This part closes a folding drone's hollow rear arm from below and carries its foot. Datum: hinge axis; x outward, z up from the arm's underside; mm.

- Arm shell above: 11.8 wide, with a round pod at x 77.5, 17 outside and 15.1 inside. Its edge is at z 1.1, rising to 2.9 inboard of a step at x 20.5, skewed 25°. The root is 9.5 wide, 7.6 inside.
- Pilots for 1.4 screws: (69.1, ±6.8) and (86.9, 0), faces at z 1.1; (29, 0) and (42, 0), faces at z 2.5.
- Body: 4.55 hinge bore from z 0.2 to 1.8; the root rests on its face at z 1.8. A second bearing lies 8 higher.
- Gear in the pod: rim down to z 2.35, 4.6 hub to 1.95, 3.4 shaft head to 1.35.
- Motor needing air: x 48 to 68.
- Floor: z -5.8. Landing: 8 N upward at the foot.
- 100,000 a year.

Cover, hinge stub and foot are one ABS moulding, which saves two joints in the load path.

The landing load sets the stub: 8 N x 79.5 mm over bearings 8 mm apart is 80 N sideways. On 4.4 mm diameter and 1.5 mm of straight length that is 12 MPa. A raised round lip, 7.4 mm across, locates the root inside the shell.

The foot stands at x 79.5, nearly under the rotor. It tapers from 10 x 4.2 to 8 x 3.2 mm and is cored from inside, so that no thick lump sinks or slows the moulding. A ring of 14.7 mm round its root, cut away inboard of x 74, spreads the load and centres the pod. The ring stops at z 1.8, 0.55 mm below the gear's rim, and its open middle clears the hub and shaft head.

Five screw holes match the shell. The two under the beam have sunk heads. Six slots under the motor let heat out.

The model, in CadQuery:

```python
"""Rear arm cover A."""

import math
import cadquery as cq

WALL = 1.0
SKIN = 1.1
GAP = 0.1
LEAD_IN = 0.3
FAR = 200  # reach of a cut that runs right through
SMALL = dict(clear=1.6, pocket=3.1)
ARM_LENGTH = 77.5
REAR_Z = 5.8
ARM_HALF = 5.9
ARM_DRAFT = 1.5
ARM_WALL = 0.95
ROOT_HALF = 4.8
ROOT_LOW = 1.8
ROOT_END = 12
STEP_X, STEP_RAMP, STEP_SKEW = 20.5, 3, 25
POD_D = 17
POD_FLANGE = 0.2
EAR = (-8.4, 6.8)
EAR_D = 3.6
POD_NOSE = 9.4
ARM_SCREWS_X, ARM_SCREW_SEAT = (29, 42), 1.4
ARM_VENT, ARM_VENTS = (3.6, 1.3), (57, 5.2, 4.6)  # cooling slots under the motor: middle, pitch along and across
LEG_WALL = 1.15
FOOT_X, FOOT_BASE, FOOT_TIP, FOOT_CORE = 2, (4.2, 10), (3.2, 8), 4.6
LEG_PAD = (14.7, 5.4, 1.8)  # outside, inside, top: it spreads the leg's load and locates the pod
STUB_D = 4.4
ROOT_FLANK = ROOT_HALF - ROOT_LOW * math.tan(math.radians(ARM_DRAFT))

POD_SCREWS = [(ARM_LENGTH + EAR[0], EAR[1]), (ARM_LENGTH + EAR[0], -EAR[1]), (ARM_LENGTH + POD_NOSE, 0)]


def beam_plan(wall=0.0):
    root, half = ROOT_HALF - wall, ARM_HALF - wall
    return (
        cq.Workplane("XY")
        .moveTo(0, root)
        .threePointArc((-root, 0), (0, -root))
        .lineTo(ROOT_END, -root)
        .lineTo(STEP_X, -half)
        .lineTo(ARM_LENGTH, -half)
        .lineTo(ARM_LENGTH, half)
        .lineTo(STEP_X, half)
        .lineTo(ROOT_END, root)
        .close()
    )


def nose_plan(grow=0.0):
    """The teardrop that carries the screw at the pod's tip."""
    r = EAR_D / 2 + grow
    x = ARM_LENGTH + POD_NOSE
    dx, dy = r * math.cos(math.radians(55)), r * math.sin(math.radians(55))
    return (
        cq.Workplane("XY")
        .moveTo(x + dx, -dy)
        .threePointArc((x + r, 0), (x + dx, dy))
        .lineTo(ARM_LENGTH + 5, 5.2 + grow)
        .lineTo(ARM_LENGTH + 5, -5.2 - grow)
        .close()
    )


def stepped_skin():
    """The layer between the cover's underside and its seam, with the arm's slanted step."""
    shift = WALL / 3
    return (
        cq.Workplane("XZ")
        .polyline([
            (-FAR, ROOT_LOW), (0, ROOT_LOW), (STEP_RAMP, 0), (FAR, 0),
            (FAR, SKIN), (STEP_RAMP + shift, SKIN), (shift, ROOT_LOW + SKIN), (-FAR, ROOT_LOW + SKIN),
        ])
        .close()
        .extrude(FAR, both=True)
        .rotate((0, 0, 0), (0, 0, 1), -STEP_SKEW)
        .translate((STEP_X, 0, 0))
    )


def blend(lower, z0, upper, z1):
    """A ruled loft between two (wide, long) slots on the leg's axis."""
    return (
        cq.Workplane("XY", origin=(ARM_LENGTH + FOOT_X, 0, z0))
        .slot2D(lower[1], lower[0], 90)
        .workplane(offset=z1 - z0)
        .slot2D(upper[1], upper[0], 90)
        .loft(ruled=True)
    )


height = ROOT_LOW + SKIN
cover = (
    beam_plan(ROOT_HALF - ROOT_FLANK).extrude(height)
    .union(cq.Workplane("XY").moveTo(ARM_LENGTH, 0).circle(POD_D / 2 + POD_FLANGE).extrude(height))
    .union(nose_plan(POD_FLANGE).extrude(height))
    .union(cq.Workplane("XY").pushPoints(POD_SCREWS[:2]).circle(EAR_D / 2 + POD_FLANGE).extrude(height))
    .intersect(stepped_skin())
)

# The stub that turns in the body, with a pilot for the shell above it
r, lip, top = STUB_D / 2, ROOT_FLANK - ARM_WALL - GAP, ROOT_LOW + SKIN + 0.8
stub = (
    cq.Workplane("XZ")
    .polyline([
        (0, 0), (r - LEAD_IN, 0), (r, LEAD_IN), (r, ROOT_LOW + WALL / 2), (lip, ROOT_LOW + WALL / 2), (lip, top - LEAD_IN),
        (lip - LEAD_IN, top), (0, top),
    ])
    .close()
    .revolve(360, (0, 0), (0, 1))
)
pilot = cq.Workplane("XY", origin=(0, 0, SKIN)).circle((STUB_D - 2.6 * WALL) / 2).extrude(top - SKIN)
cover = cover.union(stub).cut(pilot)

# The leg, cored from inside
leg = blend(FOOT_TIP, -REAR_Z, FOOT_BASE, 0).faces("<Z").edges().fillet(0.7)
leg_pad = (
    cq.Workplane("XY", origin=(ARM_LENGTH, 0, SKIN))
    .circle(LEG_PAD[0] / 2)
    .circle(LEG_PAD[1] / 2)
    .extrude(LEG_PAD[2] - SKIN)
    .intersect(
        cq.Workplane("XY")
        .box(FAR, FAR, FAR, centered=(False, True, True))
        .translate((ARM_LENGTH - 3.5, 0, 0))
    )
)
mouth = [b - 2 * LEG_WALL for b in FOOT_BASE]
share = FOOT_CORE / REAR_Z
foot = [b + (t - b) * share - 2 * LEG_WALL for b, t in zip(FOOT_BASE, FOOT_TIP)]
mouth_cut = (
    cq.Workplane("XY", origin=(ARM_LENGTH + FOOT_X, 0, SKIN))
    .slot2D(mouth[1], mouth[0], 90)
    .extrude(LEG_PAD[2] - SKIN)
)
cover = cover.union(leg).union(leg_pad).cut(mouth_cut).cut(blend(foot, -FOOT_CORE, mouth, SKIN))

cover = cover.cut(cq.Workplane("XY").pushPoints(POD_SCREWS).circle(SMALL["clear"] / 2).extrude(SKIN))

arm_screws = [(x, 0) for x in ARM_SCREWS_X]
cover = (
    cover
    .union(
        cq.Workplane("XY", origin=(0, 0, SKIN))
        .pushPoints(arm_screws)
        .circle(SMALL["pocket"] / 2 + SKIN)
        .extrude(ARM_SCREW_SEAT)
    )
    .cut(cq.Workplane("XY").pushPoints(arm_screws).circle(SMALL["pocket"] / 2).extrude(ARM_SCREW_SEAT))
    .cut(cq.Workplane("XY").pushPoints(arm_screws).circle(SMALL["clear"] / 2).extrude(ARM_SCREW_SEAT + SKIN))
)

vents = (
    cq.Workplane("XY", origin=(ARM_VENTS[0], 0, 0))
    .rarray(ARM_VENTS[1], ARM_VENTS[2], 3, 2)
    .slot2D(*ARM_VENT)
    .extrude(SKIN)
)

result = cover.cut(vents)
```
